A fan on an upright engine blows towards two opposed cylinders, and a hood on each side must catch that air and turn it down onto the fins. The datum is the fan's axis, at the top of the flat floor that the hood stands on. The fan is 104 mm across; its vanes reach a height of 20 mm and its 26 mm hub 24 mm; above it, at 25 mm, turns a 69 mm clutch drum, round which the fan draws its air. The floor's outlet lies 56 to 114 mm out and 36 mm to each side, and its 3.4 mm screw holes are 69 mm out and 63 mm to each side. Between 50 and 53 mm out the hood passes a window 65 mm to each side, narrowing above 28 mm height to 41 mm at 85 mm. Both sides should use the same part. It meets hot air, fuel and spray; 400 are needed a year.

Two shapes join here: a low casing over half the fan, and a taller dome over the outlet where the air turns down. The casing's roof is 24 mm above the floor outside and 22 mm inside, so it clears the vanes by 2 mm and stays 1 mm under the drum. The dome rises to 66 mm, with large radii that fit the window and guide the air.

The two hoods meet at the fan's axis. Each roof holds half of a 90 mm inlet, which leaves about 10 mm round the drum and 32 mm round the fan's hub, which stands in it.

The part is symmetrical, so one mould makes both sides, and that makes tooling bearable at 400 a year. Walls are 2 mm and lean 1.5 degrees. Inlet, lugs and screw holes all lie along the pull, so the mould needs no slides. Glass-filled PA6 stands warm air and fuel, and is stiff enough at this thickness.

CAD program (CadQuery, mm):

```python
"""Cooling hood. Turns the fan's air down onto the fins.

The origin is on the fan's axis, at the underside of the 2 mm floor: heights here are 2 more than above the floor's top. Out is -y.
"""

import math
import cadquery as cq

SIDES = (-1, 1)
CLEAR = {3: 3.4, 4: 4.5, 5: 5.5, 6: 6.6, 8: 9}  # ISO 273 medium
HOOD_HALF = 58
HOOD_REACH = 120
HOOD_H = 68
HOOD_WALL = 2
HOOD_R = 22
CASING_H, DOME_Y, HOOD_LUG_X, HOOD_LUG_Y, DRAFT = 26, 47, 63, -69, 1


def about_y(half):
    return half + [(-x, y) for x, y in half[::-1]]


def hood_body(inset):
    """Half of the fan's casing, and the dome over one cylinder, so far inside their skin."""
    half, casing, top = HOOD_HALF - inset, CASING_H - inset, HOOD_H - inset
    lean = lambda z: (z - HOOD_WALL) * math.tan(math.radians(1.5 * DRAFT))
    ends = [(inset - HOOD_REACH, HOOD_WALL), (-DOME_Y - inset, HOOD_WALL), (-DOME_Y - inset - lean(top), top), (inset - HOOD_REACH + lean(top), top)]
    dome = (
        cq.Workplane("XZ")
        .polyline(about_y([(half, HOOD_WALL), (half - lean(top), top)]))
        .close()
        .extrude(HOOD_REACH)
        .edges("|Y and >Z")
        .fillet(34 - inset)
        .intersect(cq.Workplane("YZ").polyline(ends).close().extrude(HOOD_HALF, both=True))
        .faces("<Y")
        .edges("not <Z")
        .fillet(HOOD_R - inset)
    )
    fan_casing = (
        cq.Workplane("XZ", origin=(0, 1, 0))
        .polyline(about_y([(half, HOOD_WALL), (half - lean(casing), casing)]))
        .close()
        .extrude(DOME_Y + 7)
        .edges("|Y and >Z")
        .fillet(3 - inset)
    )
    return dome.union(fan_casing)


outside, inside = hood_body(0), hood_body(HOOD_WALL)
lugs = (
    cq.Workplane("XY", origin=(0, HOOD_LUG_Y, HOOD_WALL))
    .rect(2 * (HOOD_LUG_X + 5), 14)
    .extrude(HOOD_WALL)
    .edges("|Z")
    .fillet(4)
)
joint = (
    cq.Workplane("YZ")
    .polyline([(2, 0), (2, CASING_H + 1), (-0.6, CASING_H + 1), (-0.1, 0)])
    .close()
    .extrude(HOOD_HALF, both=True)
)
inlet = cq.Workplane("XY", origin=(0, 0, CASING_H)).circle(90 / 2).extrude(-HOOD_WALL)  # inlet round the clutch drum
lug_holes = (
    cq.Workplane("XY", origin=(0, 0, HOOD_WALL))
    .pushPoints([(side * HOOD_LUG_X, HOOD_LUG_Y) for side in SIDES])
    .circle(CLEAR[3] / 2)
    .extrude(HOOD_WALL)
)

result = outside.union(lugs).cut(inside).cut(joint).cut(inlet).cut(lug_holes)
```
